Some propeller drives on a subsea vehicle lean 45° from upright and hang under a horizontal steel plate. One block must join drive and plate.

- Datum: the point on the drive's axis midway between its two clamping bands. Going down, the axis leans outboard.
- The drive's body is anodised aluminium, 56 mm across.
- The bands are 10 mm wide, 30 mm either side of the datum along the axis, and pass behind the block's bed.
- The plate's underside is 45 mm above the datum. It starts 24 mm outboard and is 6 mm thick, with two 5.5 mm holes 42 mm outboard, 18 mm apart across.
- A frame tube begins 73 mm outboard.
- Thrust is 120 N along the axis, either way.
- The block works in sea water to 500 m. Make 80 a year.

The thrust line passes 61 mm from the screws, so they hold 7.4 N m as well as the direct pull. Against the edges of the contact face that is roughly 0.27 kN a screw. M5 threads cut 16 mm deep in acetal carry it, at about 2.5 MPa of shear over 14 mm of engagement. No metal insert is needed, and acetal neither marks the anodised body nor corrodes.

The bed is 76 mm long and 34 mm wide, with a trough 4 mm deep for the 56 mm body. Behind it stands a wedge whose top face lies at 45° to the axis, flat against the plate. The wedge's foot is kept between the two bands, so they can pass round. It ends 58 mm outboard, clear of the frame tube.

The whole side outline is milled with the block lying flat, its inside corners rounded to 4.5 mm for the cutter. Then the block is stood up and a ball mill cuts the trough.

CAD program (CadQuery, mm):

```python
"""Angled saddle. The origin is the datum; x runs down the drive's axis, and z points from the block to the drive, inboard and down."""

from math import cos, radians, tan
import cadquery as cq

PITCH = {3: 0.5, 4: 0.7, 5: 0.8, 6: 1, 8: 1.25, 12: 1.5, 20: 1.5}
LEAD = 0.5  # a thread's cutting tool starts this far outside the face
Z_TOP = 455
BEARER_T = 6
BEARER_Z = Z_TOP - BEARER_T / 2
FLOAT_TOP = 552
DUCT_LEAN = 45
BODY_D = 56
CRADLE_L = 76
CRADLE_W = 34
CRADLE_DROP = 40
UPPER_SUNK, UPPER_GRIP = 45, 160
WEDGE_BASE, WEDGE_OUT, WEDGE_SCREWS = 21, 58, (42, 18)  # angled saddle; its screws: outward, and apart
WEDGE_UP = BEARER_Z - FLOAT_TOP + (UPPER_SUNK + UPPER_GRIP) * cos(radians(DUCT_LEAN))
SIDES = (-1, 1)  # either side of the drive's axis, along y


def round_tool(points):
    """A round piece, from the (diameter, z) points of its half section."""
    half_section = [(d / 2, z) for d, z in points]
    return cq.Workplane("XZ").polyline(half_section).close().revolve(360, (0, 0), (0, 1))


def tapped(m, depth):
    """A blind thread; its tap drill goes three pitches deeper."""
    core, floor = round(m - PITCH[m] + 0.001, 1), depth + 3 * PITCH[m]
    return round_tool([(0, LEAD), (m, LEAD), (m, -depth), (core, -depth), (core, -floor), (0, -floor - core / 2 / tan(radians(59)))])


CRADLE_TOP = -BODY_D / 2 + 4  # the trough is 4 deep and leaves a land at each side
WEDGE = cq.Location((0, 0, 0), (0, 1, 0), DUCT_LEAN - 180)  # in a saddle: its z is the vehicle's up, its x points inboard


def at(out, up):
    x, _, z = (WEDGE * cq.Location((-out, 0, up))).toTuple()[0]
    return x, z


end, (tip_x, tip_z) = CRADLE_L / 2, at(WEDGE_OUT, WEDGE_UP)
heel = tip_x - (-CRADLE_DROP - tip_z) / tan(radians(DUCT_LEAN))
side = [
    (-end, CRADLE_TOP),
    (end, CRADLE_TOP),
    (end, -CRADLE_DROP),
    (WEDGE_BASE, -CRADLE_DROP),
    (WEDGE_BASE, tip_z + WEDGE_BASE - tip_x),
    (tip_x, tip_z),
    (heel, -CRADLE_DROP),
    (-end, -CRADLE_DROP),
]
# the two inner corners, where the wedge meets the cradle
corners = cq.selectors.BoxSelector((-end + 1, -1, -CRADLE_DROP - 1), (end - 1, 1, -CRADLE_DROP + 1))

saddle = (
    cq.Workplane("XZ")
    .polyline(side)
    .close()
    .extrude(CRADLE_W / 2, both=True)
    .edges("|Y")
    .edges(corners)
    .fillet(4.5)
    .cut(cq.Workplane("YZ").circle(BODY_D / 2).extrude(CRADLE_L / 2, both=True))
)

thread = tapped(5, 16).val()
for s in SIDES:
    place = WEDGE * cq.Location((-WEDGE_SCREWS[0], s * WEDGE_SCREWS[1] / 2, WEDGE_UP))
    saddle = saddle.cut(cq.Workplane(obj=thread.moved(place)))

result = saddle
```
